Between the motor and the strain wave reducer of a robot joint, a plate must carry the front bearing of the motor's shaft and keep the reducer's grease out of the motor. Measure from the reducer's back face, forwards into the reducer. The steel motor housing has a 71 mm bore from -4 to 0, and the stator starts at -6. The reducer has a 52 mm bore from 0 to 3, then one of 48.2 mm, and its turning disc starts at 12. The bearing, 25 x 37 x 7 mm, lies from -1.5 to 5.5 and must be held both ways against a 75 N preload; the rotor's seat behind it is 28 mm across. A 28 x 37 x 4 mm oil seal comes in front. The plate also centres the reducer on the shaft, and must come out again for a new bearing. 400 a year are needed.

The plate links three centres: housing, bearing and reducer. I turn rim and bearing seat in one chucking, so that they run true to each other. C45 steel grows with the bearing and the housing, so the fits stay as they are when the motor is warm.

The rim is 71.04 mm across, a light press in the housing, and 3.9 mm thick. A hub of 51.97 mm stands 2.5 mm into the reducer's bore and centres it. From there a 43 mm boss reaches to 11.5 mm, half a millimetre short of the turning disc.

One 37 mm bore takes bearing and seal. The bearing sits against a lip, bored 33 mm to clear the rotor's seat, and a snap ring in a 1.3 mm groove shuts it in. The seal follows in front of the ring.

Two M3 threads on a 62 mm circle serve to pull the pressed plate out. Left open, they would be a way round the oil seal: they go right through to the motor, and the reducer's face lies 0.1 mm off them, so grease that creeps past the hub could get in. So I close each with an M3 x 3 set screw in thread sealant before the plate is fitted. Sunk half a millimetre below the front face, it ends 0.4 mm short of the back one. It comes out again for the puller, and goes back in fresh sealant. The plate is blackened.

CAD program (OpenSCAD, mm):

```openscad
// Large bearing plate.

$fn = 180;

LEAD_IN = 0.5;
PILOT_PLAY = 0.03;
PRESS = 0.02;

cam = 12;
motor_seal = [28, 37, 4];
plate_d = 71;
plate_t = 4;
hub_d = 52;
puller_pcd = 62;
puller_d = 3;
bearing = [25, 37, 7];
lip_d = 33;

HUB_HEIGHT = 2.5;
SNAP_T = 1.2;
SNAP_DEPTH = 0.6;
SNAP_PLAY = 0.05;

plate_top = cam - 0.5;
snap = plate_top - motor_seal[2] - 2;
bearing_floor = snap - bearing[2];
brim_top = -0.1;
eps = 0.01;

// From the motor on, its bore has a lip, the front bearing, the snap ring and the oil seal. Its hub pilots the reducer.
module bearing_plate_profile() {
    rim = (plate_d + 2 * PRESS) / 2;
    hub = (hub_d - PILOT_PLAY) / 2;
    seat = bearing[1] / 2;
    lip = lip_d / 2;
    boss = seat + 3;

    polygon([
        [lip, -plate_t],
        [rim - LEAD_IN, -plate_t],
        [rim, LEAD_IN - plate_t],
        [rim, brim_top],
        [hub, brim_top],
        [hub, HUB_HEIGHT - LEAD_IN],
        [hub - LEAD_IN, HUB_HEIGHT],
        [boss, HUB_HEIGHT],
        [boss, plate_top],
        [seat + LEAD_IN, plate_top],
        [seat, plate_top - LEAD_IN],
        [seat, bearing_floor],
        [lip, bearing_floor]
    ]);
}

module snap_groove() {
    translate([0, 0, snap - SNAP_PLAY])
        cylinder(d = bearing[1] + 2 * SNAP_DEPTH, h = SNAP_T + 2 * SNAP_PLAY);
}

// Two threads to draw the plate out by: right through under the brim, each shut with an M3 x 3 set screw in sealant.
module puller_holes() {
    for (angle = [0, 180])
        rotate([0, 0, angle])
            translate([puller_pcd / 2, 0, -plate_t - eps])
                cylinder(d = puller_d, h = plate_t + brim_top + 2 * eps);
}

difference() {
    rotate_extrude() bearing_plate_profile();
    snap_groove();
    puller_holes();
}
```
